Five small motors in each robot, 200 a year, need the same pinion on a 5 mm shaft whose last 3.9 mm have a flat 2 mm from the axis. Four drive gears of 51 teeth at 17.25 mm centres, and one drives 85 teeth at 25.75 mm, all of module 0.5 and 3.5 mm wide. In the four, the shaft's bearing lies directly behind the pinion, with an inner ring 7.5 mm across and still parts beyond it, and these motors give 0.9 N·m steadily and 1.3 N·m for moments, while a knock from outside can put 2.2 N·m on the pinion before a clutch slips.

Both centre distances ask for 18 teeth: (51 + 18) and (85 + 18), times 0.25. One pinion therefore serves all five motors.

The load is high for its size. 1.3 N·m at a pitch radius of 4.5 mm is 289 N, and on a tooth 3.5 wide with a form factor of 0.31 that makes about 530 MPa at the root, and about 900 in a knock. Soft steel would bend, so it is 16MnCr5, hobbed and case-hardened.

The teeth reach 10 mm across and would rub on the bearing's still parts. A neck 7 mm across and 0.4 long therefore stands toward the motor and touches the inner ring alone. With 3.5 mm of teeth the pinion fills the shaft's flat exactly.

The bore is broached to 5.04 with its own flat, which carries the torque. The small play is for retaining compound, since there is no room for a set screw.

CAD program (FreeCAD, mm):

```python
"""Motor pinion."""

import math
import FreeCAD as App
import Part
from FreeCAD import Vector

FINE_BACKLASH = 0.05
FINE_MODULE, FINE_TEETH, FINE_FACE, FINE_NECK, FINE_NECK_D = 0.5, 18, 3.5, 0.4, 7
FINE_SHAFT, FINE_FLAT, FINE_PLAY = 5, 2, 0.04  # the flat from the axis


def polar(radius, angle):
    return Vector(radius * math.cos(math.radians(angle)), radius * math.sin(math.radians(angle)), 0)


def teeth(module, count, backlash):
    """The outline of an involute gear of 20 degrees, with a tooth on +x."""
    pitch, angle = module * count / 2, math.radians(20)
    base, tip, root = pitch * math.cos(angle), pitch + module, pitch - 1.25 * module

    def flank(r, side, turn):
        roll = math.acos(min(base / r, 1))
        half = math.pi / 2 / count - backlash / 2 / pitch + math.tan(angle) - angle - math.tan(roll) + roll
        return polar(r, turn + side * math.degrees(half))

    low = max(base, root)
    middle = (low + tip) / 2
    edges = []
    for k in range(count):
        turn, following = 360 * k / count, 360 * (k + 1) / count
        if low > root:
            edges.append(Part.LineSegment(flank(root, -1, turn), flank(low, -1, turn)).toShape())
        edges.append(Part.Arc(flank(low, -1, turn), flank(middle, -1, turn), flank(tip, -1, turn)).toShape())
        edges.append(Part.LineSegment(flank(tip, -1, turn), flank(tip, 1, turn)).toShape())
        edges.append(Part.Arc(flank(tip, 1, turn), flank(middle, 1, turn), flank(low, 1, turn)).toShape())
        if low > root:
            edges.append(Part.LineSegment(flank(low, 1, turn), flank(root, 1, turn)).toShape())
        edges.append(Part.LineSegment(flank(root, 1, turn), flank(root, -1, following)).toShape())
    return Part.Face(Part.Wire(edges))


def flatted(d, flat, z, length):
    """A round with a flat toward +x; flat counts from the axis."""
    shaft = Part.makeCylinder(d / 2, length, Vector(0, 0, z))
    return shaft.cut(Part.makeBox(d, 2 * d, length + 2, Vector(flat, -d, z - 1)))


# its neck lies toward the motor
pinion = teeth(FINE_MODULE, FINE_TEETH, FINE_BACKLASH).extrude(Vector(0, 0, FINE_FACE))
neck = Part.makeCylinder(FINE_NECK_D / 2, FINE_NECK, Vector(0, 0, -FINE_NECK))
bore = flatted(FINE_SHAFT + FINE_PLAY, FINE_FLAT + FINE_PLAY / 2, -FINE_NECK, FINE_NECK + FINE_FACE)

result = pinion.fuse(neck).removeSplitter().cut(bore).removeSplitter()
Part.show(result)
```
